Dust and rain must stay out of the battery hatch of a tracked robot. Two door leaves close it, meeting in the middle, and each needs a seal on its inner face: twenty a year.

Take the line where the two leaves meet, at mid-height, as datum. The leaf is 170 mm wide and 96 mm high, and when shut it lies 1 mm off the frame. The frame's opening ends at x = 168. Its edges are 40 mm from mid-height on one side and 44 mm on the other, and which is which changes from leaf to leaf.

Nut heads, 6.3 mm across and 1.5 mm high, stand on the leaf at x = 164, at heights ±9.5 and ±23.5. More lie between x = 16 and 32, within 36 mm of mid-height, and a steel plate of 15 × 50 mm is glued near the middle. A magnet holds the leaf with 15 N m about its hinge, so the seal must be soft.

A flat frame of closed-cell foam, 1.5 mm thick, is squeezed to the 1 mm gap. That third of squeeze seals without asking much of the magnet. It is cut by laser from sheet, which needs no die, and glued to the leaf.

It is 95 mm high with 8 mm rims above and below. They overlap the frame by 7.5 mm on one side and 3.5 mm on the other, so the same piece fits every leaf either way up. The 153 × 79 mm window clears the latch nuts and the steel plate.

On the hinge side the rim is 12 mm wide, with four 6.6 mm holes round the nut heads. Only its last 2 mm lie on the frame, which makes this the seal's weakest line on the frame.

At the meeting edge there is no frame to press on. There the 5.5 mm rim runs 0.5 mm past the middle, so that the two leaves' seals butt against each other, with 1 mm of overlap in all. If each is cut and glued 0.3 mm short, 0.4 mm of overlap is still left. With rims that run only 0.1 mm past the middle, the same error would open a slit of 0.4 mm and let rain in.

The part in FreeCAD (millimetres):

```python
"""Door seal."""

import FreeCAD as App
import Part
from FreeCAD import Vector

FOAM_T = 1.5
DOOR_X = 170.5
DOOR_H = 96
HINGE_Z = 16.5
HINGE_HOLE_X = 6.5
HINGE_HOLE_Z = 7

HINGE_HOLES_Z = [z + dz for z in (-HINGE_Z, HINGE_Z) for dz in (-HINGE_HOLE_Z, HINGE_HOLE_Z)]


def make_door_seal():
    """Lies on the side frame, and butts on the other leaf's at the seam."""
    start, end, seam_rim, hinge_rim, rim = -0.5, DOOR_X - 0.5, 5, 12, 8
    height = DOOR_H - 1
    seal = Part.makeBox(end - start, height, FOAM_T, Vector(start, -height / 2, 0))

    window_h = height - 2 * rim
    window = Part.makeBox(end - seam_rim - hinge_rim, window_h, FOAM_T, Vector(seam_rim, -window_h / 2, 0))
    corners = [e for e in window.Edges if e.BoundBox.ZLength > FOAM_T / 2]
    window = window.makeFillet(2, corners)

    holes = [Part.makeCylinder(6.6 / 2, FOAM_T, Vector(DOOR_X - HINGE_HOLE_X, z, 0)) for z in HINGE_HOLES_Z]
    return seal.cut([window] + holes)


result = make_door_seal()
Part.show(result)
```
